Background: a thin plastic gas-cylinder liner is wound with wet resin bands. This shaft screws into one of its ends, turns it, and is also the way in for the air that keeps the liner stiff.

Distances run from the liner's boss face.
- Boss: M24 x 2 thread, 36 deep, with a seal on its face.
- A robot's vee fingers, 12 wide, hold the shaft at 65. They suit a diameter of 30.
- Chuck jaws for the same diameter grip from 225 on; they want at least 50 of shaft. Nothing may reach beyond 355.
- An M16 check valve, 20 long, screws into the free end. Its head, 22 mm across and 5 thick, seals on the end face. Pressure 1.5 bar.
- Torque 35 N m. The jaws alone must be able to hold a 10 kg cylinder, centred 310 beyond the boss face.
- Resin is cleaned off after every run.
- 60 a year.

Resin and its solvents decide the material: 304 stainless, which needs no coating that cleaning could strip. I start from drawn tube of 30 mm, so the gripping diameter is left as drawn and only the ends are turned, in a collet.

The body is 285 mm long. That gives the jaws 60 mm, and the valve's head ends at 290, well short of 355. The bore is 14 mm all through, which is also the core size for the valve's M16 thread, so one bore serves both. The end face stays flat for the valve's seal.

At the other end a spigot with an M24 x 2 thread, 28 long in all, pulls the 30 mm shoulder against the boss seal. A relief of 21 mm lets the thread seat fully and is the weakest place. Torque makes 24 MPa there, and the cylinder's overhung weight, 98 N × 0.31 m, makes 42 MPa.

The model, in CadQuery:

```python
"""Drive shaft. The liner's boss face is z = 0: the spigot points along z into the boss, and the body runs along -z, so 65 from the face is z = -65."""

import cadquery as cq

LEAD = 1  # chamfer on the shaft's free end
WORK_D = 30
WORK_THREAD = 28
DRIVE_LONG = 285
DRIVE_BORE, VALVE_LONG = 14, 20  # the liner is blown up to 1.5 bar through the drive shaft before it is loaded, and a check valve keeps it so

WORK_RELIEF = (21, 0, 4)  # the thread's relief: diameter, from z, to z

relief_d, z0, z1 = WORK_RELIEF

result = (
    cq.Workplane("XZ")
    .polyline(
        [
            (0, -DRIVE_LONG),
            (WORK_D / 2 - LEAD, -DRIVE_LONG),
            (WORK_D / 2, LEAD - DRIVE_LONG),
            (WORK_D / 2, z0),
            (relief_d / 2, z0),
            (relief_d / 2, z1),
            (24 / 2, z1),
            (24 / 2, WORK_THREAD - 1.5),
            (21 / 2, WORK_THREAD),
            (0, WORK_THREAD),
        ]
    )
    .close()
    .revolve(360, (0, 0), (0, 1))
    .faces("<Z")
    .workplane(origin=(0, 0, -DRIVE_LONG))
    .cboreHole(DRIVE_BORE, 16, VALVE_LONG + 4)
)
```
